A cable guide hangs from a duct by an end plate. Two uprights join that plate to the frame, and this is one of them.

Datum: the outer bottom corner. Heights run up, depths from the back plane into the chamber, widths outward from the inner side face.

Requirements:
- Meet a level leg of 35 x 35 x 5 angle, web on the inner side face and flange outward, on a 45 degree line from the datum.
- Back a side plate that lies on the inner side face between heights 384 and 426, from depth 5 inward.
- Seat on the end plate at depth 0, from height 340 up. Its M10 bolts are at width 18, heights 427.5 and 472.5, with 20 mm washers.
- Carry the end of an 18 mm guard rail at width 19, height 522, depth 5.
- Take 1.9 kN toward the duct at the foot and 1.9 kN down, and 1.5 times that in overload.
- Stay under 600 high and 50 wide.
- 1,000 a year, used in the wet.

Bending is worst at height 340, where the end plate's lower edge pushes. The foot load alone would give 1.9 kN x 340 mm = 650 N m there, too much for a light angle, so the welded side plate has to share it. That makes the web beside its weld the place to protect.

The upright is S355 angle 35 x 35 x 5, sawn with a 45 degree mitre. The web keeps its full 35 mm up to height 440, past the side plate and the lower bolt hole. From there it is milled down in one R200 sweep to 7 mm at the top, with no notch to start a crack.

The flange takes two 12 mm holes for the M10 bolts. At 18 mm from the inner face, a 20 mm washer stops 3 mm short of the web, but a rolled angle has a root radius of about 5 mm. The washer's edge would overlap that radius by 2 mm and be lifted 0.4 mm, so the nut would not seat square. The root is therefore spot-faced, 22 mm across at each bolt hole and 0.2 mm into the flange, so that none of it stays proud. That cut stops 2 mm short of the web and lets the 20 mm washers lie flat. The same two cuts are asked of the other upright's designer. The top is at 540, 9 mm above the rail, and its outer corner is rounded at R12.

CAD program (FreeCAD, mm):

```python
"""Front upright, drawn lying down: the origin is the datum, height runs along -X, width along +Y and depth along +Z."""

import math

import FreeCAD as App
import Part
from FreeCAD import Vector

ANGLE, ANGLE_T = 35, 5  # wall
ROOT_R = 5  # rolled, between flange and web
HEEL_Y = 70
UPRIGHT_L = 540
RIB_ROOT_Z, RIB_TIP, RIB_R = 440, 7, 200  # an upright's web runs out in one sweep instead of ending at the side plate
EAR_R = 12
SPIGOT_Z = 450
BOLT_Y, BOLT_PITCH, BOLT_HOLE = 88, 45, 12
SPOT_D, SPOT_DEPTH = 22, 0.2  # clears the root from under a 20 mm washer; depth into the flange

way = -1

top = way * UPRIGHT_L

# Both legs of the angle start at a 45 degree mitre at the origin
flange = Part.Face(Part.makePolygon([
    Vector(0, 0, 0),
    Vector(top, 0, 0),
    Vector(top, 0, ANGLE_T),
    Vector(way * ANGLE_T, 0, ANGLE_T),
    Vector(0, 0, 0),
])).extrude(Vector(0, ANGLE, 0))
ear_edges = [
    e for e in flange.Edges
    if all(abs(v.X - top) < 1e-6 and abs(v.Y - ANGLE) < 1e-6 for v in e.Vertexes)
]
flange = flange.makeFillet(EAR_R, ear_edges)

web = Part.Face(Part.makePolygon([
    Vector(0, 0, 0),
    Vector(top, 0, 0),
    Vector(top, 0, ANGLE),
    Vector(way * ANGLE, 0, ANGLE),
    Vector(0, 0, 0),
])).extrude(Vector(0, ANGLE_T, 0))

# Milled off the web, and off the root beside it near the top
rib_tip = Vector(top, 0, RIB_TIP)
rib_root = Vector(way * RIB_ROOT_Z, 0, ANGLE)
corner = Vector(top, 0, ANGLE)
chord = rib_root - rib_tip
sag = RIB_R - math.sqrt(RIB_R**2 - (chord.Length / 2) ** 2)
rib_mid = (rib_tip + rib_root) * 0.5 + Vector(chord.z, 0, -chord.x) * (sag / chord.Length)
rib_cut = Part.Face(Part.Wire([
    Part.Arc(rib_tip, rib_mid, rib_root).toShape(),
    Part.LineSegment(rib_root, corner).toShape(),
    Part.LineSegment(corner, rib_tip).toShape(),
])).extrude(Vector(0, ANGLE, 0))

angle = flange.fuse(web).removeSplitter()
root_edges = [
    e for e in angle.Edges
    if all(abs(v.Y - ANGLE_T) < 1e-6 and abs(v.Z - ANGLE_T) < 1e-6 for v in e.Vertexes)
]
angle = angle.makeFillet(ROOT_R, root_edges)

# The bolt holes are cut from the top of the root, so that the spot-faces take it away
cuts = [rib_cut]
for side in (-1, 1):
    x = way * SPIGOT_Z + side * BOLT_PITCH / 2
    y = BOLT_Y - HEEL_Y
    cuts.append(Part.makeCylinder(BOLT_HOLE / 2, ANGLE_T + ROOT_R, Vector(x, y, 0)))
    cuts.append(Part.makeCylinder(SPOT_D / 2, ROOT_R + SPOT_DEPTH, Vector(x, y, ANGLE_T - SPOT_DEPTH)))

result = angle
for tool in cuts:
    result = result.cut(tool)
result = result.removeSplitter()
Part.show(result)
```
